On the front of a gripper head, this piece holds the outer end of a lead screw. The screw's axis is the origin, z runs forward from the ends of two fixed posts.

- Posts: 5.98 mm in diameter at y ±16, with M3 threads. On the upper one a bearing's inner ring, 8.3 mm across, ends 0.2 mm behind z 0; its outer ring turns.
- Lead screw: 4 mm journal from a shoulder at z 17.8 to 21.8, with a 5 mm screw head at its end. It pushes forward with up to 110 N.
- A yoke slides between posts and screw end. It and its nut need everything up to z 17.8, except two slots 13.6 mm wide, from |y| 9.2 to 32.8.
- Discs of 51 mm turn at x ±30 up to z 1.1.
- Two arms swing about x ±30 too, between z 9.3 and 27.8. They come within 7.1 mm of the screw's axis.
- A cover lies at z 28.8.
- 150 a year.

The yoke needs the middle, so the piece becomes a bridge: a bar across the screw's end on two round legs that pass through the yoke's slots. I mill it from one block of 6061-T6, so that legs and bearing seat are cut true to each other.

The legs are 12.6 mm across and pass the slots with 0.5 mm a side and the discs with 2.2 mm. The bar is as wide, and the arms clear its sides by 0.8 mm. Each leg ends in a land 7 mm across and 0.5 mm high. It meets the post and can touch only the bearing's inner ring, so the outer one turns freely.

The screw's journal runs in a 684 bearing, pressed 4 mm deep into the back of the bar. The 4.5 mm of metal in front of it is the shoulder that takes the push. At 110 N the 32 mm span sees 880 N mm, about 20 MPa beside the seat. The M3 heads are sunk into the front.

The part in CadQuery (millimetres):

```python
"""Centre bar. z = 0 is the end of its legs."""

import cadquery as cq

POST_Y = 16  # from the screw's axis to each post's
POST_END = 31.7
POST_D = 7
GRIP_TRAVEL = (-1.5, 6)
YOKE_Z = 40.5
YOKE_T = 6
GRIP_NUT_FLANGE = 1.5
BAR_Z, BAR_W = YOKE_Z + YOKE_T + GRIP_NUT_FLANGE - GRIP_TRAVEL[0], 12.6
BAR_LAND = 0.5  # each leg ends in a land that meets its post and stays clear of the bearing's outer ring
ARM_Z = 47
ARM_T = 11
ARM_FRONT = ARM_Z + ARM_T
CLEAR = {2: 2.4, 2.5: 2.9, 3: 3.4, 4: 4.5, 5: 5.5, 6: 6.6}
COUNTERBORE = {2.5: 5.2, 3: 6.2, 4: 8, 5: 9.5, 6: 11}
LEAD_IN, BEARING_FIT = 0.3, 0.01


def bearing_seat(z, d, depth, beyond_d, beyond_depth):
    """N7 for a bearing's outer ring, sunk upwards from z, with its lead-in and a smaller hole under its shoulder."""
    r = (d - BEARING_FIT) / 2
    return (
        cq.Workplane("XZ", origin=(0, 0, z))
        .polyline(
            [
                (0, 0),
                (r + LEAD_IN, 0),
                (r, LEAD_IN),
                (r, depth),
                (beyond_d / 2, depth),
                (beyond_d / 2, beyond_depth),
                (0, beyond_depth),
            ]
        )
        .close()
        .revolve(360, (0, 0), (0, 1))
    )


inner, height = BAR_Z - POST_END, ARM_FRONT - POST_END
posts = [(0, -POST_Y), (0, POST_Y)]

lands = cq.Workplane("XY").pushPoints(posts).circle(POST_D / 2).extrude(BAR_LAND)
legs = (
    cq.Workplane("XY", origin=(0, 0, BAR_LAND))
    .pushPoints(posts)
    .circle(BAR_W / 2)
    .extrude(inner - BAR_LAND)
)

bar = (
    cq.Workplane("XY", origin=(0, 0, inner))
    .slot2D(2 * POST_Y + BAR_W, BAR_W, 90)
    .extrude(height - inner)
    .faces(">Z")
    .edges()
    .fillet(1.5)
    .union(legs, clean=False)
    .union(lands, clean=False)
)
bar = (
    bar.faces(">Z")
    .workplane(origin=(0, 0, height))
    .pushPoints(posts)
    .cboreHole(CLEAR[3], COUNTERBORE[3], 3.2, clean=False)
    .cut(bearing_seat(inner, 9, 4, 7, height - inner), clean=False)
)

result = bar
```
